A robot's turntable rides on the inner race of a slewing ring, but a reducer inside that ring stands taller than the race. This part fills the height between them. The race's top face runs from 380 to 490 mm diameter and has sixteen M12 threads on a 414 mm circle. The turntable's underside lies 62 mm above it, with matching holes for screws that come from above. The reducer's case, 344 mm across, stands in the middle and bolts to the same underside, so both heights must agree closely.

The joint carries the turning structure and a tipping moment of about 10 kN m; the turning torque goes through the reducer. We build 200 robots a year.

The ring has to pass a tipping moment into sixteen screws and match the reducer's height. I saw it from thick S355 tube, 457 mm outside with a 45 mm wall, and turn it to 450 mm outside and 380 inside, which saves cutting a large disc and throwing away its middle. The bore equals the race's and leaves 18 mm round the reducer.

The ring is sawn 64 mm high, 2 mm over its final height, and welded under the turntable undrilled. Only then is its lower face ground to the reducer's height and the holes drilled in line with it, since welding would spoil both if they came first.

The sixteen 13.5 mm holes leave at least 10 mm of steel on either side. The most loaded screw sees 4 x 10 kN m / (16 x 0.414 m) = 6 kN, little for an M12. The outside stops 20 mm short of the race's edge, so the whole lower face rests on the race.

CAD program (CadQuery, mm):

```python
"""Hub ring, as finished under the turntable; before welding it is 2 higher and has no holes."""

import cadquery as cq

CLEAR = {4: 4.5, 5: 5.5, 6: 6.6, 8: 9, 10: 11, 12: 13.5, 16: 17.5, 20: 22}  # ISO 273 medium
SEAT_Z = 168
RING_BORE_R = 190
RING_HIGH = 65
RING_STEP = 10
DECK_Z = 330
DECK_PLATE = 25
DECK_UNDER = DECK_Z - DECK_PLATE
HUB_R, HUB_Z = 225, SEAT_Z + RING_HIGH + RING_STEP


def make_hub_ring():
    return (
        cq.Workplane("XY")
        .circle(HUB_R)
        .circle(RING_BORE_R)
        .extrude(DECK_UNDER - HUB_Z)
        .faces(">Z")
        .workplane(origin=(0, 0, 0))
        .polarArray(207, 11.25, 360, 16)
        .hole(CLEAR[12])
    )


result = make_hub_ring()
```
